- Stiffens the free edge of a thin printed cover beside a lift carriage's rollers.
- Datum: the cover's lower corner at its free edge; the cover is 115 mm tall and 2.5 mm thick.
- Three M2.5 × 5 screws come through the cover from outside, 3.5 mm from the free edge, at heights 24, 76 and 98 mm.
- The part lies on the cover's inside. Inner ribs at the cover's ends start 8 mm from the free edge; a roller starts at 9 mm. The column is 16 mm behind the cover.
- Load: a hand that wipes the cover pushes its edge with 20 N.
- Wet cloths, milk splashes.
- 40 a year.

Only 8 mm of width is free, so stiffness has to come from the material or from depth, of which there are 16 mm. A steel strip 7 wide and 3 thick, treated as a beam over its 113 mm length, bends under 20 N in the middle by 20 × 113³ / (48 × 200,000 × 15.75) = 0.2 mm. A plastic strip of that section would bend about a hundred times as far.

A plastic rib 7 wide and 14 deep, printed in one with the cover, would bend no further than the steel: 20 × 113³ / (48 × 2,000 × 1,601) = 0.2 mm. It would leave 2 mm to the column, and save this part and its three screws. That is the simpler way, and the rib belongs in the cover's next print; until then the steel strip does the job.

I take 430 stainless, cut by laser, because it stands wet cloths without a coating. The strip stops 1 mm short of the cover at both ends and leaves 1 mm to the inner ribs.

The screws come from outside and nobody can hold nuts inside, so the three holes are tapped M2.5. After the cover's 2.5 mm, a 5 mm screw has 2.5 mm of thread left and doesn't stand out behind the strip.

The model, in FreeCAD:

```python
"""Cover strip. Stiffens the left roller cover's free edge.

Drawn flat, with z = 0 on the cover's inside. The cover's lower corner at its free edge lies at x = 3.5, y = 207, so a height on the cover is y - 207.
"""

import FreeCAD as App
import Part
from FreeCAD import Vector

CARRIAGE_Z = (207, 322)
STRIP_W = 7
STRIP_T = 3
STRIP_SCREWS = (231, 283, 305)


def both(size):
    return -size / 2, size / 2


def pad(x, y, z, radius):
    box = Part.makeBox(x[1] - x[0], y[1] - y[0], z[1] - z[0], Vector(x[0], y[0], z[0]))
    corners = [e for e in box.Edges if abs(e.Vertexes[0].Z - e.Vertexes[-1].Z) > 1e-6]
    return box.makeFillet(radius, corners)


STRIP_Z = (CARRIAGE_Z[0] + 1, CARRIAGE_Z[1] - 1)

strip = pad(both(STRIP_W), STRIP_Z, (0, STRIP_T), 1)
for z in STRIP_SCREWS:
    strip = strip.cut(Part.makeCylinder(2.5 / 2, STRIP_T, Vector(0, z, 0)))

result = strip
Part.show(result)
```
